The front axle of a 1.3 t orchard robot swings about a lengthwise pin, and this part ends its swing at 8° on one side. From the pin's axis, the flat underside of a frame rail lies 52 mm up and spans 200 to 240 mm sideways; the part hangs from it. The flat top of the axle beam, 70 mm wide, lies 83 mm below the axis when level. At full swing a bracket on the beam comes out to 189 mm from the centre plane. With the whole front load on one wheel, the beam strikes with about 15 kN. Mud and spray reach the place, and 120 are needed a year.

The part only has to fill a set height and take a push, so a piece of standard tube welded under the rail is enough. It is 40 × 60 × 3 mm in S235, sawn square and powder coated with the frame. Its 40 mm side matches the rail's width; its 60 mm side lies along the beam's width.

The length sets the angle. At 8° the beam's top, 240 mm out, stands 83 / cos 8° − 240 × tan 8° = 50.1 mm below the pin's axis. The rail is 52 mm above it, so the tube is 102.1 mm long.

The tilted beam meets the outer wall first. About 50 mm of straight wall, 3 mm thick, takes 15 kN at 100 MPa, against a yield of 235 MPa. The inner wall stands 200 mm out and clears the bracket by 11 mm.

CAD program (CadQuery, mm):

```python
"""Swing stop. Drawn from the middle of its lower end, not from the pin's axis: x runs sideways, z up to the rail."""

from math import cos, radians, tan
import cadquery as cq

TYRE_R = 290
AXLE_Z = TYRE_R
AXLE_TUBE = 70
GEARBOX_TOP = 86
SADDLE_T = 10
SADDLE_TOP = GEARBOX_TOP + SADDLE_T
SWING = 8
SWING_BARREL_D = 44
SWING_Z = AXLE_Z + SADDLE_TOP + SWING_BARREL_D / 2
RAIL_X = 220
RAIL_W = 40
RAIL_WALL = 3
RAIL_BOTTOM = 460
RAIL_OUT = RAIL_X + RAIL_W / 2
LEG_W = 60
STOP_BOTTOM = round(SWING_Z - (SWING_Z - AXLE_Z - AXLE_TUBE / 2) / cos(radians(SWING)) + RAIL_OUT * tan(radians(SWING)), 1)


def hollow(w, h, wall):
    """The section of a cold-formed tube, EN 10219."""
    bore = cq.Sketch().rect(w - 2 * wall, h - 2 * wall).vertices().fillet(wall / 2).reset()
    return cq.Sketch().rect(w, h).vertices().fillet(1.5 * wall).reset().face(bore, mode="s")


w = RAIL_W
h = LEG_W
wall = RAIL_WALL
length = RAIL_BOTTOM - STOP_BOTTOM

result = cq.Workplane("XY").placeSketch(hollow(w, h, wall)).extrude(length)
```
